This is the upper surface of a survey drone's right outer wing panel. Take x outboard from the centreline, y aft, and the chord plane as z = 0.

- Continue the centre wing, which ends at x = 446.85: leading edge at y = −107, trailing edge at 100, 26 mm thick.
- Meet the wing tip at x = 1,290: leading edge at −114, trailing edge at 20, 17 mm thick.
- Join the lower skin on the chord plane.
- Accept a 0.2 mm carbon liner, bonded inside, which carries the torsion.
- Make room for an aileron 642.5 mm long. Its hinge axis runs from (457, 44) to (1,100, 3), its nose radius is 1.9 mm, and its outer end needs room to grow 1.7 mm.
- Air load: about 1.1 kPa on average at 3.8 g.
- Smooth outside, low mass, −10 to 45 °C, 100 a year. The maker has no resin lay-up, and prints up to 400 mm.

At 843 mm the skin is too long to print in one piece, and lay-up is ruled out. Polycarbonate sheet, vacuum-formed in a hollow tool, gives a smooth outer face in a draw of only about 17 mm.

The liner takes the torsion, so the wall can be thin: 0.95 mm, about 130 g. Another 0.5 mm would add some 70 g.

The skin stops 0.09 mm short of the chord plane, which leaves a glue line against the lower skin. It starts at x = 447.15, 0.3 mm from the centre wing.

The aileron's opening is routed out after forming. Its front edge lies 2.3 mm ahead of the hinge axis and clears the nose by 0.4 mm. The ends leave 1 mm inboard and 2.8 mm outboard, where the aileron grows. Corners are rounded to 1.6 mm against cracks, and the deburred edge keeps 0.7 mm of wall.

The part in CadQuery (millimetres):

```python
"""Right upper skin. It lies at negative X: outboard, the brief's x, is -X here."""

import math
import cadquery as cq

RIM = 0.09  # a formed half stops so far short of the parting, for the glue
SEAM = 0.3  # gap between pieces that come apart
JOINT_X, TIP_X = 447, 1290
OUTER_ROWS = [(JOINT_X, -107, 100, 26), (TIP_X, -114, 20, 17)]  # x, leading edge, trailing edge, thickness
CAMBER = 0.16  # of the thickness
TRAILING = 1.0  # thickness of the trailing edges
SKIN = 0.95
SKIN_EDGE, SCRAPED = 0.7, 1  # the wall round the deburred openings, and the width of that land
OUTER_START = JOINT_X + SEAM / 2
OUTER_RIBS = (640, 870, 1106)
AILERON_HINGE = ((457, 44), (1100, 3))
HINGE_GAP = 2.3
END_GAP = 1


def between(rows, at):
    """The sizes at a station on the straight line through two rows."""
    a, b = rows
    return [p + (q - p) * (at - a[0]) / (b[0] - a[0]) for p, q in zip(a[1:], b[1:])]


def foil_z(s, thick):
    """Height of the upper surface of a NACA four-digit section at the share s of its chord."""
    half = 5 * thick * (0.2969 * math.sqrt(s) - 0.126 * s - 0.3516 * s ** 2 + 0.2843 * s ** 3 - 0.1036 * s ** 4) + s * TRAILING / 2
    return CAMBER * thick * (1 - ((s - 0.4) / (0.4 if s < 0.4 else 0.6)) ** 2) + half


def foil_points(lead, trail, thick, wall=0.0, upto=1.0):
    """(y, z) along the upper surface from the leading edge aft, one wall under it."""
    spot = lambda s: cq.Vector(lead + s * (trail - lead), foil_z(s, thick))
    points = [(lead + wall, RIM)]
    for k in range(1, 19):
        s = upto * (1 - math.cos(math.pi * k / 36))
        way = (spot(s + 1e-4) - spot(s - 1e-4)).normalized()
        points.append((spot(s).x + wall * way.y, spot(s).y - wall * way.x))
    return points


def half_foil(x, sizes, wall):
    """The part of a wing section above the chord plane; the room inside reaches past that plane."""
    lead, trail, thick = sizes
    points = foil_points(lead, trail, thick, wall, 1 - min(wall, SKIN_EDGE) / (trail - lead))
    end = points[-1][0]
    profile = (
        cq.Workplane("YZ", origin=(x, 0, 0))
        .spline(points, parameters=list(range(len(points))))
        .lineTo(end, -2 if wall else RIM)
    )
    if wall:
        profile = profile.lineTo(lead + wall, -2)
    return profile.close().val()


def outer_half(wall=0.0, past=0.0):
    """The upper half of the left outer panel."""
    stations = (OUTER_START - past, *OUTER_RIBS[1:], TIP_X - RIM + past)
    return cq.Workplane(obj=cq.Solid.makeLoft([half_foil(x, between(OUTER_ROWS, x), wall) for x in stations]))


def hinge_frame(ends):
    """A hinge line close under the upper surface: its frame laid flat on the chord plane, and its length."""
    spots = []
    for x, y in ends:
        lead, trail, thick = between(OUTER_ROWS, x)
        spots.append(cq.Vector(x, y, foil_z((y - lead) / (trail - lead), thick)))
    a, b = spots
    along = b - a
    return cq.Plane(origin=(a.x, a.y, 0), xDir=(along.x, along.y, 0), normal=(0, 0, 1)), along.Length


AILERON_PLAN, AILERON_L = hinge_frame(AILERON_HINGE)


def hinge_cutout(grow=0.0, start=-60, end=60):
    return (
        cq.Workplane(AILERON_PLAN)
        .workplane(offset=start)
        .moveTo(AILERON_L / 2, 45 - HINGE_GAP)
        .rect(AILERON_L + 2 * (END_GAP + grow), 90 + 2 * grow)
        .extrude(end - start)
        .edges("|Z")
        .fillet(1.6 + grow)
    )


land = outer_half(SKIN_EDGE, 2).intersect(hinge_cutout(SCRAPED, 1.5, 60), clean=False)

left = (
    outer_half()
    .cut(hinge_cutout(), clean=False)
    .cut(outer_half(SKIN, 2), clean=False)
    .cut(land, clean=False)
)

result = left.mirror("YZ")
```
